Two 6006 ball bearings sit on the steering shaft of a cart drive. Their inner rings are clamped by a locknut, and this part passes the clamp force from one ring to the other.

What it has to suit:
- shaft Ø30;
- inner rings Ø38.5 outside, with faces 8 mm apart;
- a second spacer between the outer rings, also 8 mm long, with a Ø49 bore;
- a clamp force of up to 10 kN, with no side load;
- the outer rings and their seals turn past it and must not touch it.

It is shut in for life, in dry surroundings. 300 a year.

The length matters most: if it differs from the outer spacer's 8 mm, the nut pulls the bearings' balls tight or leaves them loose. So the ring is parted off and then faced to length.

Steel holds that length under the clamp. The bore is Ø30.2, so the ring slides down the journal without marking it. The outside is Ø36, smaller than the Ø38.5 inner rings, and so clear of seals and outer rings.

After 0.3 mm chamfers the end faces keep 239 mm², from Ø30.8 to Ø35.4. The inner rings have rounded corners at the bore, up to 1.5 mm wide, so at worst they touch only from Ø33 outward. That leaves 129 mm², and 10 kN gives 78 MPa. That needs no strong or hardened steel, so I choose a free-cutting grade that turns quickly. It is blackened, which adds almost nothing to the length.

CAD program (CadQuery, mm):

```python
"""Journal spacer."""

import cadquery as cq

JOURNAL_D = 30
STEP_D = 35
RADIAL_GAP = 8


def ring(bore, d, length, edge=0.3):
    """A turned ring, standing on XY, with all four edges chamfered."""
    return (
        cq.Workplane("XY")
        .circle(d / 2)
        .circle(bore / 2)
        .extrude(length)
        .faces("<Z or >Z")
        .edges()
        .chamfer(edge)
    )


result = ring(JOURNAL_D + 0.2, STEP_D + 1, RADIAL_GAP)
```
